A cover is needed to close a 15 A wall switch and keep its mechanism in place: V-0 plastic, 200,000 a year. Datum: device centre on the wall, z outwards, mm.

- Body rim and frame: z 1. Body windows: 3.9 wide, x ±16.3, in walls with inner faces at y 13.2 and 34; upper edges z −5.65.
- Body claws: 5 wide, at x ±20, y 23.6; a screwdriver must reach them from the front to free the body from the frame.
- Button: 8 x 12.8 at (8, 24.8), stroke 3, side barbs 0.65, tops at z 0.85.
- Two return springs, bore 2.5: y 21.1 and 28.5, seats z −4.1. A cam 3 thick passes between them.
- Rocker axle: top at z −5.3, must stay down.
- Terminal roofs: z −19.4, x −10.8 to 0 and 4.4 to 15.2; either may push forward with 60 N.
- Open blade: stops at x −5.9, z −14.4.
- Paddle: bores 2.3 at x −16.7, z 4.2, y 18–21 and 40–43; hook 3.5 wide at (17, 24.8) catches at z 1; rim lands at z 2.2 under 30 N.

The cover has hooks that must flex and then hold a 60 N push, so I choose PC V0, a tough moulding grade. Its plate is 1.2 mm thick and rests on the frame, with its front at z 2.2 where the paddle lands.

A well of 8.4 x 13.2 mm guides the button. The channel through its floor is 10.4 mm wide, wider than the well, and ends at z 1. That leaves a ledge on each side for the button's barbs. The well's underside, at z −5.3, keeps the axle down.

Posts reach to both terminal roofs, and a rib stops the blade. Ribs lead the push from the fixed terminal's post to the well and the left hooks. The four hooks are 1.6 mm thick, and cross ribs between them resist their bending out of the windows. Two 2.2 mm pins carry the paddle, and a 4.1 mm slot passes its hook. Side cores form pins and barbs.

The model, in CadQuery:

```python
"""Switch cover."""

from math import cos, radians, sin
import cadquery as cq

WALL, PLAY, DRAFT = 1.2, 0.2, 0.6
BARB = 0.65
BARB_H = 1.7
HOOK_T = 1.1
HOOK_W = 3.5
FRAME_T = 1
MODULE = 23.6
CLAW_W = 5
TUB_W, LID_W, LID_TOP, LID_HOOK_X, LID_HOOK_Z = 40, 47, FRAME_T + WALL, 16.3, -5.8
SWITCH_Y = MODULE
SWITCH_H = MODULE - 2 * PLAY
STRIP_T = 0.8
TERMINAL_W = 9
ROOF_Z = -19.4
PADDLE_Y = 30.5
PIVOT_X = -16.7
PIVOT_Z = 4.2
PIVOT_D = 2.2
PADDLE_HOOK_X = 17
EAR_GAP = 19
EAR_W = 4.4
EAR_T = 3
AXIS_X = 8
AXIS_Y = 24.8
BUTTON_W = 8
BUTTON_L = 12.8
WELL_W, WELL_FLOOR, GUIDE_TOP, CHANNEL = 12.8, -4.1, 4.8, (10.4, 4.2)
COVER_HOOK_T, HOOK_RIB_Z, CROSS_RIB = 1.6, -0.5, 15  # for a screwdriver's push of 60 N on a release button
RETURN_PITCH = 7.4
BLADE_T = 0.6
BLADE_TILT = 6
NOSE_X = (-14.6, -8)
COMMON_X = 6.4
FIXED_X = -18
CONTACT_H = 0.7
SADDLE_Z = ROOF_Z + BLADE_T / 2 * sin(radians(BLADE_TILT))
ARM_Z = ROOF_Z + 2 * CONTACT_H - SADDLE_Z


def place(x, y, angle=0):
    """A place in the xy plane, turned about z."""
    return cq.Location((x, y, 0), (0, 0, 1), angle)


PADDLE_HOOK = place(PADDLE_HOOK_X, AXIS_Y, -90)
EARS = [place(PIVOT_X, PADDLE_Y, a) * place(0, EAR_GAP / 2) for a in (0, 180)]


def span(size, middle=0):
    """From and to: a pair as it is, or a width about its middle."""
    return size if isinstance(size, tuple) else (middle - size / 2, middle + size / 2)


def turned(x, z, angle):
    """A point of the xz plane, turned about y."""
    a = radians(angle)
    return x * cos(a) + z * sin(a), z * cos(a) - x * sin(a)


def copies(tool, places):
    """The tool at each of the places."""
    return cq.Workplane(obj=cq.Compound.makeCompound([tool.val().moved(p) for p in places]))


def pad(x, y, z, r=0, draft=DRAFT):
    """A rectangle with corners r, sketched at z[0] and extruded to z[1] with draft."""
    (x0, x1), (y0, y1) = span(x), span(y)
    base = cq.Sketch().rect(x1 - x0, y1 - y0)
    if r:
        base = base.vertices().fillet(r).reset()
    return (
        cq.Workplane("XY", origin=((x0 + x1) / 2, (y0 + y1) / 2, z[0]))
        .placeSketch(base)
        .extrude(z[1] - z[0], taper=draft)
    )


def peg(d, z, draft=DRAFT):
    """A circle, sketched at z[0] and extruded to z[1] with draft."""
    return cq.Workplane("XY", origin=(0, 0, z[0])).circle(d / 2).extrude(z[1] - z[0], taper=draft)


def rod(d, x, y, z):
    """A cylinder along y."""
    y0, y1 = span(y)
    return cq.Workplane("ZX", origin=(x, y0, z)).circle(d / 2).extrude(y1 - y0)


def barb(width, z, reach=BARB):
    """A barb toward +y: it holds an edge at z, and has its lead-in below."""
    points = [(-0.4, z), (reach, z), (reach, z - 0.4), (-0.1, z - BARB_H), (-0.4, z - BARB_H)]
    return cq.Workplane("YZ").polyline(points).close().extrude(width / 2, both=True)


def hook(root, z, thickness=HOOK_T):
    return pad(HOOK_W + PLAY, (-thickness, 0), (root, z - BARB_H)).union(barb(HOOK_W, z))


def lid_hooks(y, h):
    return [place(x, y + s * (h / 2 - WALL - PLAY), 90 - 90 * s) for x in (-LID_HOOK_X, LID_HOOK_X) for s in (-1, 1)]


def claws(modules):
    return [place(s * TUB_W / 2, k * MODULE, -90 * s) for k in modules for s in (-1, 1)]


def lid(body, y, h, modules, hook_t=HOOK_T):
    """It rests on the frame; its notches let a screwdriver press the switch body's claws in."""
    notch = pad(CLAW_W, (0, LID_W), (LID_TOP, FRAME_T), draft=0)
    return (
        body.union(pad(LID_W, span(h, y), (FRAME_T, LID_TOP), r=1.5))
        .cut(copies(notch, claws(modules)))
        .union(copies(hook(FRAME_T, LID_HOOK_Z, hook_t), lid_hooks(y, h)))
    )


well, under = (BUTTON_W + 2 * PLAY, BUTTON_L + 2 * PLAY), WELL_FLOOR - WALL
nose_x, nose_z = turned(NOSE_X[0], ARM_Z + BLADE_T, 2 * BLADE_TILT)

cover = pad((-LID_W / 2, PIVOT_X + EAR_W), (SWITCH_Y, PADDLE_Y + EAR_GAP / 2 + EAR_T), (FRAME_T, LID_TOP), r=1.5)
cover = lid(cover, SWITCH_Y, SWITCH_H, [1], COVER_HOOK_T)

# the paddle's hinge pins
ear = pad(EAR_W, (-1.5, -0.1), (LID_TOP, PIVOT_Z + 1.6)).union(rod(PIVOT_D, 0, (-0.5, EAR_T), PIVOT_Z))
cover = cover.union(copies(ear, EARS))

# cross ribs keep the hooks from bending out of their windows
hook_rib = pad(WALL, SWITCH_H - 4 * WALL, (FRAME_T, HOOK_RIB_Z))
cover = cover.union(copies(hook_rib, [place(x, SWITCH_Y) for x in (-LID_HOOK_X, LID_HOOK_X)]))
cover = cover.union(pad(span(WALL, -LID_HOOK_X), span(CROSS_RIB, SWITCH_Y), (FRAME_T, under)))
cover = cover.cut(copies(pad(HOOK_W + 3 * PLAY, (-2 * HOOK_T, PLAY), (LID_TOP, HOOK_RIB_Z)), [PADDLE_HOOK]))


def on_axis(tool, dx=0, dy=0):
    """The tool at the button's axis, or a pair of them dx or dy apart."""
    offsets = [(-dx / 2, -dy / 2), (dx / 2, dy / 2)] if dx or dy else [(0, 0)]
    return copies(tool, [place(AXIS_X + x, AXIS_Y + y) for x, y in offsets])


# its underside keeps the rocker's axle in the forks
cover = cover.union(on_axis(pad(WELL_W, well[1] + 2 * WALL, (FRAME_T, under), r=2.2)))
# guides of the button
cover = cover.union(on_axis(pad(WALL, BUTTON_L - 2, (LID_TOP, GUIDE_TOP)), dx=well[0] + WALL))
cover = cover.cut(on_axis(pad(*well, (LID_TOP, WELL_FLOOR), r=1)))
cover = cover.cut(on_axis(pad(*CHANNEL, (under, FRAME_T))))
cover = cover.union(on_axis(peg(2.2, (WELL_FLOOR, WELL_FLOOR + 1.5), 5), dy=RETURN_PITCH))

# Posts hold the terminals down, away from the arc; a rib stops the open blade
post = FIXED_X + STRIP_T
cover = cover.union(on_axis(pad((post, post + 1.5), TERMINAL_W - 1, (FRAME_T, ROOF_Z))))
cover = cover.union(on_axis(pad((post + 0.5, nose_x + 1), 1.5, (FRAME_T, SADDLE_Z + nose_z))))
# ribs carry a screwdriver's push from the post to the well and the left hooks
push_rib = pad((-LID_HOOK_X - AXIS_X, WALL - WELL_W / 2), WALL, (FRAME_T, under))
cover = cover.union(on_axis(push_rib, dy=TERMINAL_W - 1))
common_post = pad((COMMON_X - STRIP_T - 3, COMMON_X - STRIP_T), 1.5, (under, ROOF_Z))
cover = cover.union(on_axis(common_post, dy=TERMINAL_W - 2.4))

result = cover
```
